Design the starboard hull of an uncrewed survey catamaran, 20 a year. A mirrored port hull must come from the same single tool, which has no moving cores.

Datum: deck centreline over the stem's foot; y aft, z up, mm. Inboard is to port.

Round openings (y, z):
- Mount housings: (455, −52), 38 inboard, 34 outboard; (945, −52), 38 and 24. They are joined to the outer skin from outside.
- Bow socket: (315, −52), 44 inboard, 12 outboard.
- Inboard fittings: 12.2 at (725, −52), (725, −26), (755, −40); 28 at (1105, −28); 20 at (1140, −52).
- Drain: 28, in the keel at y 602.

The hatch frame needs 78 x 222 at y 690. The thruster's pad needs a flat sole 60 wide, y 955 to 1172, at z −235.

It carries 10.5 kg, and 150 N sideways at z −375. Lake water, sun, stones. At most 1,400 long and 150 wide.

One tool for both hands means that the moulding itself must have no hand. I rotomould a plain, closed HDPE shell, symmetrical about its centreline, with a 3.2 mm wall. All the openings are routed and drilled afterwards, mirrored for each side. HDPE takes knocks from stones, and the housings can be welded to it.

At 1,200 long, 130 wide and 270 mm deep it carries its 10.5 kg with the water about 170 mm below deck, so every side opening stays dry. Only the drain is under water. The stem leans 11 degrees, foot forward, which keeps the waterline long within the overall length.

The keel runs level to y 620, then rises to 235 mm depth by y 940. This leaves the flat sole that the thruster's pad needs.

The two outboard mount holes are bevelled at 45 degrees, 2.2 mm deep, to take a weld run from outside. That leaves a 1 mm root.

The model, in CadQuery:

```python
"""Starboard hull."""

import math
import cadquery as cq

HULL_L = 1200
HULL_W = 130
HULL_D, HULL_D_AFT, STEM_D, WALL = 270, 235, 245, 3.2  # depths and wall
EDGE_R, STEM_R, QUARTER_R = 8, 10, 14
STEM_RAKE, TRANSOM_RAKE, ENTRY = 11, 4, 13
SHOULDER_Y = (290, 450)  # the bow's curve runs into the parallel side
KEEL_Y = (300, 620, 940)  # end of the forefoot, start and end of the rise aft
WATERLINES = [(5, 65), (-50, 65), (-105, 65), (-160, 63), (-215, 54), (-275, 28)]  # height, half-breadth
BOLT_Z, BOLT_Y, SOCKET_Y = -52, (455, 945), 315
DRAIN_Y = 1140
DRAIN_D = 20
HARNESS_Y, HARNESS_HOLE, BREATHER_Z = 725, 12.2, -26
CHARGE_AT = (755, -40)
MOTOR_AT = (1105, -28)
SPIN_D = 28
BILGE_Y = 602
CUP_D = 34
SOCKET_D, STAY_D = 44, 12
SOCKET_RIM = 63.5
STAY_END = 62.5
TUNNEL_D = 24
TUNNEL_HEAD = 38
WELD_BEVEL = 2.2
HATCH_Y = 690
OPENING_W, OPENING_L, OPENING_R = 72, 216, 5
RIM_SPIGOT = 3
DECK_OPENING = (OPENING_W + 2 * RIM_SPIGOT, OPENING_L + 2 * RIM_SPIGOT, OPENING_R + RIM_SPIGOT)


def tan(degrees):
    return math.tan(math.radians(degrees))


def waterline(z, half, inset, lean):
    """The hull's plan at height z: round stem, fine entry, parallel side, transom with round quarters."""
    stem, transom = STEM_R + (z + STEM_D) * tan(STEM_RAKE), HULL_L + z * tan(TRANSOM_RAKE) - inset
    side, nose, quarter, entry = half - inset * lean, STEM_R - inset, QUARTER_R - inset, ENTRY * half / (HULL_W / 2)
    cheek_x = nose * math.cos(math.radians(entry))
    cheek_y = stem - nose * math.sin(math.radians(entry))
    flare = 0.7 * (side - cheek_x)
    bow = [(cheek_x, cheek_y), (cheek_x + flare, cheek_y + flare / tan(entry)), *[(side, y) for y in SHOULDER_Y]]
    return (
        cq.Workplane("XY", origin=(0, 0, z))
        .moveTo(*bow[0])
        .bezier(bow)
        .lineTo(side, transom - quarter)
        .radiusArc((side - quarter, transom), -quarter)
        .lineTo(quarter - side, transom)
        .radiusArc((-side, transom - quarter), -quarter)
        .lineTo(-side, SHOULDER_Y[1])
        .bezier([(-x, y) for x, y in reversed(bow)])
        .threePointArc((0, stem - nose), bow[0])
        .wire()
        .val()
    )


def hull_form(inset=0):
    """The faired body, or with an inset the room inside it."""
    plans = []
    for k, (z, half) in enumerate(WATERLINES):
        above, below = WATERLINES[max(k - 1, 0)], WATERLINES[min(k + 1, len(WATERLINES) - 1)]
        plans.append(waterline(z, half, inset, math.hypot(1, (above[1] - below[1]) / (above[0] - below[0]))))
    foot, keel, run = inset - STEM_D, inset - HULL_D, inset - HULL_D_AFT
    fore, mid, aft = KEEL_Y
    profile = (
        cq.Workplane("YZ", origin=(-HULL_W, 0, 0))
        .moveTo(-STEM_R, foot)
        .bezier([(-STEM_R, foot), (fore / 5, keel), (fore / 2, keel), (fore, keel)])
        .lineTo(mid, keel)
        .bezier([(mid, keel), ((mid + aft) / 2, keel), ((mid + aft) / 2, run), (aft, run)])
        .lineTo(HULL_L + STEM_R, run)
        .lineTo(HULL_L + STEM_R, -inset)
        .lineTo(-STEM_R, -inset)
        .close()
        .extrude(2 * HULL_W)
    )
    # round the outlines of deck and bottom, not the seams across the keel
    return (
        cq.Workplane(obj=cq.Solid.makeLoft(plans))
        .intersect(profile)
        .faces()
        .filter(lambda f: abs(f.normalAt().z) > 0.9)
        .edges()
        .filter(lambda e: all(abs(e.Center().y - y) > 0.01 for y in KEEL_Y))
        .fillet(EDGE_R - inset)
    )


INBOARD, OUTBOARD = -HULL_W / 2, HULL_W / 2
BEVELLED_HOLES = [((OUTBOARD, y, BOLT_Z), d) for y, d in zip(BOLT_Y, (CUP_D, TUNNEL_D))]
HULL_HOLES = [  # mouth in the port hull's side, diameter; none of these is near the water
    ((-SOCKET_RIM, SOCKET_Y, BOLT_Z), SOCKET_D),
    ((STAY_END, SOCKET_Y, BOLT_Z), STAY_D),
    *[((INBOARD, y, BOLT_Z), TUNNEL_HEAD) for y in BOLT_Y],
    *[((INBOARD, *place), HARNESS_HOLE) for place in ((HARNESS_Y, BOLT_Z), (HARNESS_Y, BREATHER_Z), CHARGE_AT)],
    ((INBOARD, *MOTOR_AT), SPIN_D),
    ((INBOARD, DRAIN_Y, BOLT_Z), DRAIN_D),
]


def bevelled_hole(mouth, d):
    """A cutter for a hole with a 45 degree bevel at its outboard mouth."""
    r, rim = d / 2, d / 2 + WELD_BEVEL
    return (
        cq.Workplane("XZ", origin=mouth)
        .polyline([(-3 * WALL, 0), (-3 * WALL, r), (-WELD_BEVEL, r), (0, rim), (3 * WALL, rim), (3 * WALL, 0)])
        .close()
        .revolve(360, (0, 0, 0), (1, 0, 0))
    )


def make_port_hull():
    """Rotomoulded as a plain shell, the same for both sides, then routed and drilled."""
    width, length, corner = DECK_OPENING
    opening = cq.Workplane("XY", origin=(0, HATCH_Y, 0)).box(width, length, 4 * WALL).edges("|Z").fillet(corner)
    hull = hull_form().cut(hull_form(WALL)).cut(opening)
    for mouth, d in HULL_HOLES:
        hull = hull.cut(cq.Workplane("YZ", origin=mouth).cylinder(6 * WALL, d / 2))
    for mouth, d in BEVELLED_HOLES:
        hull = hull.cut(bevelled_hole(mouth, d))
    return hull.cut(cq.Workplane("XY", origin=(0, BILGE_Y, -HULL_D)).cylinder(4 * WALL, SPIN_D / 2))


result = make_port_hull().mirror("YZ")
```
